One station on a harvester's claw chain carries no scoop. It gets a small rake that catches leaves heaping up in the trough and lets go of them at the top. Please design the rake.

It stands on a 304 plate, 3 mm thick, that is screwed to the chain. The plate's upper face is 11.9 mm outside the chain's pitch line. In the direction of travel the plate reaches from −50 to +12 mm about the link's middle. Two M4 screw heads, 7.6 across, sit at the link's middle, 12.7 to each side, and must stay reachable. The trough's floor is 145 mm from the pitch line.

The chain moves at 0.7 m/s and slips at 200 N; a stone can bring that load from any side. Wet leaves and soil. 50 a year.

It is a flat profile standing on edge along the chain, laser cut from 6 mm 304 and TIG welded to its plate. At 6 mm it leaves about 6 mm to each screw head for a tool.

Sideways load decides the thickness. 200 N at the tip, 34.7 mm above the plate, gives 6.9 N m. The foot runs 12 mm past the plate in front, so the spur is held over only about 17 mm. There 6 mm sheet sees 68 MPa; 2 mm sheet would see about 610 and fold over.

The main spur rises to 46.6 mm from the pitch line, its tip's rounding included, which leaves 98 mm to the floor. It only takes leaves that heap up, and smaller stones pass under it. Its tip leans back against the travel, so leaves slide off outward at the top instead of hanging on. A smaller prong behind it, 27 mm from the pitch line, catches what slips past. The notch between them has a 3 mm radius and both tips 1.5 mm.

The blank is tumbled before welding and passivated after.

CAD program (CadQuery, mm):

```python
"""Finger."""

import cadquery as cq

LINK_TOP = 8.9
HEEL_T = 3
FOOT_Z = LINK_TOP + HEEL_T
FINGER_T, FINGER_FOOT, SPUR_BACK, SPUR_TIP, FINGER_NOTCH, PRONG_TIP = 6, (-27, 24), (9, 31), (-13, 49), (-5, 13), (-32, 29)  # along the chain, and out from its pitch line


def make_finger():
    """Stands on a heel in place of one claw, and rakes leaves out of the trough: a pointed spur, with a small prong behind it."""
    tail, nose = FINGER_FOOT
    p = (
        cq.Workplane("XY")
        .polyline([(tail, FOOT_Z), (nose, FOOT_Z), SPUR_BACK, SPUR_TIP, FINGER_NOTCH, PRONG_TIP])
        .close()
        .extrude(FINGER_T)
    )
    for (x, y), radius in [((nose, FOOT_Z), 1), (SPUR_BACK, 50), (SPUR_TIP, 1.5), (FINGER_NOTCH, 3), (PRONG_TIP, 1.5)]:
        p = p.edges(cq.selectors.NearestToPointSelector((x, y, FINGER_T / 2))).fillet(radius)
    return p


result = make_finger()
```
